One axle of a six-wheeled rover doesn't steer. A tie rod on each side keeps its wheel straight, and this part anchors the rod's inner end to the frame. Two a year, one left and one right; on both sides the rod lies ahead of the axle.

- Frame rail: outer face 20 mm high, slot on its middle line for M4 nuts. Heights are from that line.
- Rod's ball stud: M3 thread 5.5 mm long, pointing down, 28 mm ahead of the axle line and 6 mm outside the rail's face. It seats 24.5 mm below the slot line, with the ball 6 mm above the seat.
- Wishbone pivots cover the rail up to 30 mm ahead of the axle line. Between 14 and 36 mm below the slot line the space there is free.
- Rod force: 60 N in or out, across the rail.
- Used outdoors.

The stud's place lies where the wishbones block the rail, so the bracket bolts on further ahead and reaches back. Its upright is centred 56 mm ahead of the axle line, and a 12 x 6 mm arm runs back from its foot through the free band to the stud.

I mill it in one piece from 6061-T6. The rod bends the arm sideways: 60 x 22 mm on a section 6 mm thick and 12 mm wide gives 9 MPa. A 3.2 mm radius fills the inside corner. The M3 thread goes right through the 6 mm.

One M4 screw on the slot line holds it. Tipping and twisting together pull that screw with about 60 x 24.5 / 6 + 60 x 28 / 6 = 525 N, which its preload covers. A ledge that reaches 3 mm under the rail stops the bracket turning round the screw. It has this ledge on both sides, so the same piece fits left and right.

The model, in build123d:

```python
"""Toe bracket, for the axle that doesn't steer.

x runs forward and z up. The origin is on the upright's centre, level with the stud's seat: 56 mm ahead of the axle line,
24.5 mm below the rail's slot line and 6 mm outside the rail's face.
"""

from math import radians, sin
from build123d import *

PROFILE = 20
HALF = PROFILE / 2
RAIL_Z = 120
TYRE_R = 75
ARM_LENGTH = 118
DROOP = 10
AXLE_Z = TYRE_R + ARM_LENGTH * sin(radians(DROOP))
UNDER_RAIL = RAIL_Z - HALF - AXLE_Z
STEER_ARM = 28
CRANK_T = 6
CRANK_BLOCK = 12
CRANK_BLOCK_TOP, LEDGE = RAIL_Z - AXLE_Z + CRANK_BLOCK / 2, 3
CLEARANCE = {2: 2.4, 3: 3.4, 4: 4.5, 5: 5.5, 6: 6.6}
ALONG_Y = Plane.ZX
CUT = Mode.SUBTRACT
CENTRE = [(0, 0)]


def prism(points, start, end, plane=Plane.XY, r=0, mode=Mode.ADD):
    with BuildSketch(plane.offset(start)) as outline:
        with BuildLine():
            Polyline(*points, close=True)
        make_face()
        if r:
            fillet(outline.vertices(), r)
    return extrude(outline.sketch, end - start, dir=plane.z_dir, mode=mode)


def slab(u0, u1, v0, v1, start, end, plane=Plane.XY, r=0, mode=Mode.ADD):
    return prism([(u0, v0), (u1, v0), (u1, v1), (u0, v1)], start, end, plane, r, mode)


def boss(d, start, end, at=CENTRE, plane=Plane.XY, mode=Mode.ADD):
    with BuildSketch(plane.offset(start)) as circles:
        with Locations(*at):
            Circle(d / 2)
    extrude(circles.sketch, end - start, mode=mode)


def bore(d, start, end, at=CENTRE, plane=Plane.XY):
    boss(d, start, end, at, plane, CUT)


CRANK_SPAN = (-STEER_ARM - 4.5, 6)

side = CRANK_BLOCK / 2
with BuildPart() as p:
    prism([(-CRANK_T, CRANK_SPAN[0]), (0, CRANK_SPAN[0]), (0, -side), (CRANK_BLOCK_TOP, -side), (CRANK_BLOCK_TOP, side), (-CRANK_T, side)], -side, side, ALONG_Y)
    fillet(p.edges().filter_by(Axis.Y).sort_by_distance((-side, 0, 0))[0], 3.2)
    slab(-side, side, -side - LEDGE, side + LEDGE, UNDER_RAIL - 4, UNDER_RAIL)  # a ledge under either rail keeps it upright
    bore(3, -CRANK_T, 0, [(-STEER_ARM, 0)])
    bore(CLEARANCE[4], -side, side, [(RAIL_Z - AXLE_Z, 0)], ALONG_Y)

result = p.part
```
